- The installer laces eight wires into this piece, and closing covers then push it onto forked contacts. It also supports the cable.
- Datum: y back from the jack's face, x and z from its axis.
- Forks: x = ±5.1, z = ±1.5 and ±4.5; 0.5 thick, tips at y = 19.5. Walls 2.2 wide stand round them, from a floor at y = 16.
- Wires: insulation to 1.1, home at y = 17.7, 15 N each.
- Guide posts: 5.4 wide above, 4.2 below; inner faces at z = ±5.9, back to y = 25.4.
- Cover cams: push forward at x = ±6 to ±8.2, with flats at y = 21.35 and z = ±6.4 to ±8; their tips reach y = 20.1 near z = 0. About 30 N each, four in all.
- Covers end at y = 29.8, with a hole of radius 6 round the cable.
- Cable 5.5 to 9, bound by a 2.5 x 1 tie.
- V-0. 1,000,000 a year.

Four cams slide on this piece while they push, and its brackets are thin. PA6 V0 slides well and fills them, so it is moulded in that.

The plate is 1.5 thick, with four ears for the cams. Their edges are rounded to 1.2 so that the cams ride up smoothly, and the plate is cut away between them for the cams' tips.

Each wire clips into 1.0 notches in an inner and an outer bracket, 2.4 apart, and bridges the fork between them. Pushers 0.9 apart back it 0.2 from each face of the 0.5 fork, so the wire cannot bow away from the slot. The brackets stop on the floor at y = 16.

Slots for the two unlike posts, and a keel between them, keep the cap square. A cross divider parts the four pairs.

The collar has a bore of 9.2 and opens into a saddle that runs to y = 33.8, behind the covers. There the tie binds the jacket, and a spur 0.8 high keeps the tie from slipping off.

CAD program (CadQuery, mm):

```python
"""Wire cap."""

import math

import cadquery as cq

DRAFT = 0.5
PLAY = 0.1
WALL = 1.2
BREAK = 0.2
LAND = 0.5
COVER_END = 29.8
IDC_X = 5.1
IDC_PITCH = 3
WIRE_Z = [(1.5 - n) * IDC_PITCH for n in range(4)]
FORKS = [(x, z) for x in (-IDC_X, IDC_X) for z in WIRE_Z]
BLOCK_END = 16
TOWER_W = 2.2
WIRE_D = 1.3
POSTS = ((1, 5.4), (-1, 4.2))  # side and width of the cap's two guides; unlike, so that it goes on one way only
CAP_W = 14.5
CAP_H = 15.8
CAP_Y = 19.8
CAP_END = 21.3
CAP_R = 1.2
EAR_Z = 3.5
CAP_T, CROSS_T, BRACKET_H, BRACKET_R, WIRE_GRIP, WIRE_Y, FORK_GAP = 0.9, 0.8, 12.4, 0.9, 1, 17.7, 0.9
BRACKET_GAP = TOWER_W + 2 * PLAY
CABLE_D, COLLAR_END = 9, 25.4  # for cable of 5.5 to 9
SADDLE_Y, SADDLE_END, SADDLE_Z, TIE_W, SPUR_W, SPUR_H = 28.4, 33.8, -3.4, 2.5, 4, 0.8  # a 2.5 x 1 cable tie binds the jacket into the saddle
COLLAR_R = CABLE_D / 2 + PLAY + WALL
POST_Z = COLLAR_R + PLAY


def across(y):
    """The plane across the jack at y: sketches are in (x, z), and extrude toward the front."""
    return cq.Workplane("XZ", origin=(0, y, 0))


inner, outer, guide = IDC_X - BRACKET_GAP / 2, IDC_X + BRACKET_GAP / 2, POST_Z - PLAY / 2
spur = COVER_END + TIE_W + 3 * PLAY

# Plate with four rounded ears, notched for the posts and for the cams' tips
notch_x = (guide + CAP_W / 2) / 2
plate = (
    cq.Sketch()
    .rect(CAP_W, CAP_H)
    .push([(-notch_x, 0), (notch_x, 0)])
    .rect(CAP_W / 2 - guide, 2 * EAR_Z, mode="s")
    .reset()
)
for side, width in POSTS:
    plate = (
        plate.push([(0, side * (guide + CAP_H / 2) / 2)])
        .rect(width + 2 * PLAY, CAP_H / 2 - guide, mode="s")
        .reset()
    )
cap = (
    across(CAP_END)
    .placeSketch(plate)
    .extrude(CAP_END - CAP_Y)
    .faces(">Y")
    .edges("<Z or >Z")
    .fillet(CAP_R)
)

# Inner and outer brackets, and a keel that runs between the posts
bracket_x = inner - CAP_T / 2
brackets = (
    cq.Sketch()
    .rect(CAP_W, BRACKET_H)
    .vertices()
    .fillet(BRACKET_R)
    .reset()
    .rect(2 * outer, BRACKET_H, mode="s")
    .push([(-bracket_x, 0), (bracket_x, 0)])
    .rect(CAP_T, BRACKET_H)
    .reset()
    .rect(CROSS_T, 2 * guide)
)
cap = cap.union(across(CAP_Y).placeSketch(brackets).extrude(CAP_Y - BLOCK_END, taper=DRAFT))

# Pushers that back each wire close to its fork
push_from, push_to = FORK_GAP / 2, BRACKET_GAP / 2 + LAND
push_x = (push_from + push_to) / 2
cap = cap.union(
    across(CAP_Y)
    .pushPoints([(x + dx, z) for x, z in FORKS for dx in (-push_x, push_x)])
    .rect(push_to - push_from, WIRE_D - 2 * PLAY)
    .extrude(CAP_Y - WIRE_Y - 2 * BREAK, taper=DRAFT)
)

# Flared notches that grip the wires
for x in (CROSS_T, -CAP_W / 2):
    notches = cq.Workplane("YZ", origin=(x, 0, 0)).pushPoints([(BLOCK_END, z) for z in WIRE_Z])
    slots = notches.slot2D(2 * (WIRE_Y - BLOCK_END) + WIRE_GRIP, WIRE_GRIP).extrude(CAP_W / 2 - CROSS_T)
    flares = notches.polygon(4, WIRE_GRIP + 2 * BREAK).extrude(CAP_W / 2 - CROSS_T)
    cap = cap.cut(slots).cut(flares)

# Collar for the jacket, cut back to a saddle whose spur keeps the cable tie on
draw = (SADDLE_END - CAP_END) * math.tan(math.radians(DRAFT))
collar = (
    cq.Workplane("XY")
    .polyline([
        (COLLAR_R - WALL, CAP_END),
        (COLLAR_R, CAP_END),
        (COLLAR_R - draw, SADDLE_END),
        (COLLAR_R - WALL + draw, SADDLE_END),
    ])
    .close()
    .revolve(360, (0, 0, 0), (0, 1, 0))
)
saddle = (
    cq.Workplane("YZ")
    .polyline([
        (COLLAR_END, COLLAR_R),
        (SADDLE_Y, SADDLE_Z + PLAY),
        (SADDLE_END, SADDLE_Z),
        (SADDLE_END, COLLAR_R),
    ])
    .close()
    .extrude(COLLAR_R, both=True)
)
cap = cap.union(collar).cut(saddle)
cap = cap.union(
    cq.Workplane("XY", origin=(0, (spur + SADDLE_END) / 2, -COLLAR_R - SPUR_H))
    .rect(SPUR_W, SADDLE_END - spur)
    .extrude(SPUR_H + WALL - BREAK)
)

# Four ways for the twisted pairs, round a cross divider
ways = (
    cq.Sketch()
    .circle(CABLE_D / 2)
    .rect(2 * (inner - CAP_T), CABLE_D, mode="i")
    .rect(CROSS_T, CABLE_D, mode="s")
    .rect(CABLE_D, CROSS_T, mode="s")
)
cap = cap.cut(across(CAP_END).placeSketch(ways).extrude(CAP_END - CAP_Y))

result = cap
```
